A robot hand is held in its wrist by this mount, and comes off with it. Datum: centre of the palm's heel face, z = 0, Z toward the fingers.

1. Palm: bore 13 mm, 5.5 deep; M3 threads at x = ±13, y = ±6.5; 2 mm dowel pin at x = -15, y = 0. A loose 3 mm pin ends in the heel at x = 16.8, y = 1.2 and must be shut in.
2. Wrist: clamping bore 20 mm, from z = -3 to -14. Above it a recess 38 wide, from y = -11.05 to 12.55. The hand must seat one way only.
3. An M2.5 screw enters from -X at z = -5.5 to lock the mount.
4. A connector socket, 9.96 mm across, is bonded on the axis. The wrist's plug, 6.5 wide, comes in from -X below z = -8.5.
5. Bending up to 11 N m about X. Dry rooms; 300 a year.

This is a round part with a few flats and holes, so it is turned from 6061-T6 and then milled.

The spigot is 20 mm across and 10.5 long, with a 10 mm bore for the socket. Its section modulus is π(20⁴ − 10⁴) / (32 × 20) = 736 mm³, so 11 N m makes only 15 MPa.

The flange is 37 mm across and so covers the whole loose pin, whose far edge lies 18.4 mm from the centre. At 3 mm it takes countersunk M3 heads. Flats at y = -11 and 12.5 make it fit the wrist's recess one way round.

A 12.96 mm pilot centres the mount in the palm. The dowel's hole is a short slot along X, so the dowel only sets the angle and does not fight the pilot. A notch 7.2 mm wide in the spigot's end drops over the plug. The lock screw has 5 mm of thread in the wall.

The part in build123d (millimetres):

```python
"""Wrist spigot."""

import math
from build123d import *

SPIGOT_D, SPIGOT_BORE, SPIGOT_L, FLANGE_D, FLANGE_T = 20, 10, 10.5, 37, 3
FLANGE_FLATS, SPIGOT_LOCK, SPIGOT_NOTCH = (-11, 12.5), -5.5, -8.5  # unequal flats let the hand seat one way only; z of its lock screw and of the leads' notch
SPIGOT_SCREWS, SPIGOT_DOWEL = [(x, y) for x in (-13, 13) for y in (-6.5, 6.5)], (-15, 0)
YOKE_WAY = 6.6
CUT, KEEP, HERE = Mode.SUBTRACT, Mode.INTERSECT, Location()
PLANES = {"X": Plane.YZ, "Y": Plane.XZ, "Z": Plane.XY}
WAYS = {"X": Vector(1, 0, 0), "Y": Vector(0, 1, 0), "Z": Vector(0, 0, 1)}


def polar(radius, degrees, centre=(0, 0)):
    return centre[0] + radius * math.cos(math.radians(degrees)), centre[1] + radius * math.sin(math.radians(degrees))


def outline(*corners):
    """A face through corners (u, v), or (u, v, radius) where the corner is rounded."""
    spots, bends = [Vector(c[0], c[1]) for c in corners], []
    for k, corner in enumerate(corners):
        at = spots[k]
        a, b = (spots[k - 1] - at).normalized(), (spots[(k + 1) % len(spots)] - at).normalized()
        half, r = math.acos(max(-1, min(1, a.dot(b)))) / 2, corner[2] if len(corner) > 2 else 0
        bends.append((at + a * r / math.tan(half), at + (a + b).normalized() * (r / math.sin(half) - r), at + b * r / math.tan(half)) if r else (at,))
    edges = []
    for bend, following in zip(bends, bends[1:] + bends[:1]):
        edges += [Edge.make_three_point_arc(*bend)] if len(bend) > 1 else []
        edges += [Edge.make_line(bend[-1], following[0])] if (bend[-1] - following[0]).length > 1e-6 else []
    face = Face(Wire(edges))
    return face if face.normal_at().Z > 0 else -face


def panel(u0, v0, u1, v1, r=0):
    return outline((u0, v0, r), (u1, v0, r), (u1, v1, r), (u0, v1, r))


def disc(d, at=(0, 0)):
    return Face(Wire.make_circle(d / 2, Plane((*at, 0))))


def slot(width, a, b):
    along = (Vector(b) - Vector(a)).normalized() * width / 2
    across, a, b = Vector(-along.Y, along.X), Vector(a) - along, Vector(b) + along
    return outline(*((p.X, p.Y, width / 2) for p in (a - across, b - across, b + across, a + across)))


def prism(sketch, axis, start, end, mode=Mode.ADD, at=HERE):
    """Extrudes a sketch along an axis. Its u, v are y, z for X; x, z for Y; x, y for Z."""
    placed = at * Pos(WAYS[axis] * start) * PLANES[axis].location
    way = (at * Pos(WAYS[axis])).position - at.position
    return extrude([placed * f for f in sketch.faces()], amount=abs(end - start), dir=way * (end - start), mode=mode)


def holes(d, spots, axis, start, end, at=HERE):
    prism(Sketch([disc(d, spot) for spot in spots]), axis, start, end, CUT, at)


def flare(wide, narrow, spot, axis, mouth, way, at=HERE):
    """A 90 degree cone at a hole's mouth; way is the side that the mouth looks to."""
    origin = (PLANES[axis].location * Pos(spot)).position + WAYS[axis] * mouth
    add(at * Solid.make_cone(wide / 2, narrow / 2, (wide - narrow) / 2, Plane(origin, z_dir=WAYS[axis] * -way)), mode=CUT)


def countersunk(d, spots, axis, face, end):
    """Seats for ISO 10642 heads."""
    holes(d + 0.4, spots, axis, face, end)
    for spot in spots:
        flare(2.24 * d, d + 0.4, spot, axis, face, math.copysign(1, face - end))


def turned(*profile, axis=Axis.Z, mode=Mode.ADD):
    """Revolves corners (radius, place along the axis)."""
    plane = Plane.XZ if axis == Axis.Z else Plane(origin=(0, 0, 0), x_dir=(0, 1, 0), z_dir=(0, 0, -1))
    return revolve(plane * outline(*profile), axis, mode=mode)


SPIGOT_PROFILE = [(SPIGOT_BORE / 2, 2), (6.08, 2), (6.48, 1.6), (6.48, 0), (FLANGE_D / 2, 0), (FLANGE_D / 2, -FLANGE_T), (SPIGOT_D / 2, -FLANGE_T),
                  (SPIGOT_D / 2, 0.5 - FLANGE_T - SPIGOT_L), (SPIGOT_D / 2 - 0.5, -FLANGE_T - SPIGOT_L), (SPIGOT_BORE / 2, -FLANGE_T - SPIGOT_L)]

with BuildPart() as spigot:
    turned(*SPIGOT_PROFILE)
    prism(panel(-20, FLANGE_FLATS[0], 20, FLANGE_FLATS[1]), "Z", -20, 5, KEEP)
    countersunk(3, SPIGOT_SCREWS, "Z", -FLANGE_T, 0)
    prism(slot(2.02, polar(0.3, 0, SPIGOT_DOWEL), polar(0.3, 180, SPIGOT_DOWEL)), "Z", -FLANGE_T, 0, CUT)  # the pilot centres, the dowel only clocks
    prism(slot(YOKE_WAY + 0.6, (0, 0), (-SPIGOT_D, 0)), "Z", -20, SPIGOT_NOTCH, CUT)  # it drops over the wrist's plug
    holes(2.5, [(0, SPIGOT_LOCK)], "X", -SPIGOT_D / 2, 0)

result = spigot.part
```
